Four small anchors in each grill, 8,000 a year, hold the ends of the two chains that lift the grate. Two sit on a 12 mm round steel shaft that winds the chain up; two sit on the flat top of the grate frame, in the middle of a flange 20 mm wide. The end link is 3 mm wire, 11 mm wide outside and 5 mm inside, and must swing freely. The chain pulls with up to 130 N as the grate leaves its rest, leaning 18 degrees along the shaft, and with an estimated 160 N near the top, where it leans about 40 degrees. As the shaft starts to turn, the 130 N comes square across the anchor. Charcoal heat and rain reach it, and the chain is never taken off.

Since the chain stays on for good, a closed eye needs no hook or shackle: a U of wire goes through the end link and is welded on by both legs.

The wire is 4 mm S235, which passes through the link's 5 mm opening. The worst case is the square pull, 130 N at the centre line of the crown's wire, 14 mm above the weld. Shared by two legs, that gives 145 MPa. With 3 mm wire it would be about 340 MPa, above the steel's yield.

The bend has a 6 mm centre-line radius, so its inside radius equals the wire and it can be bent cold. The legs are 8 mm long and 8 mm apart inside, which gives the 3 mm link room to swing. Over the legs the eye is 16 mm wide and fits the 20 mm flange. Set along the shaft, it takes the chain's lean as push and pull in its legs.

The part in CadQuery (millimetres):

```python
"""Chain eye."""

import cadquery as cq

EYE_D, EYE_R, EYE_LEG = 4, 6, 8  # a wire U, welded on by both legs


def eye_path():
    return (
        cq.Workplane("XY")
        .moveTo(-EYE_R, 0)
        .lineTo(-EYE_R, EYE_LEG)
        .threePointArc((0, EYE_LEG + EYE_R), (EYE_R, EYE_LEG))
        .lineTo(EYE_R, 0)
    )


diameter = EYE_D
path = eye_path()

result = cq.Workplane("ZX", origin=(-EYE_R, 0, 0)).circle(diameter / 2).sweep(path)
```
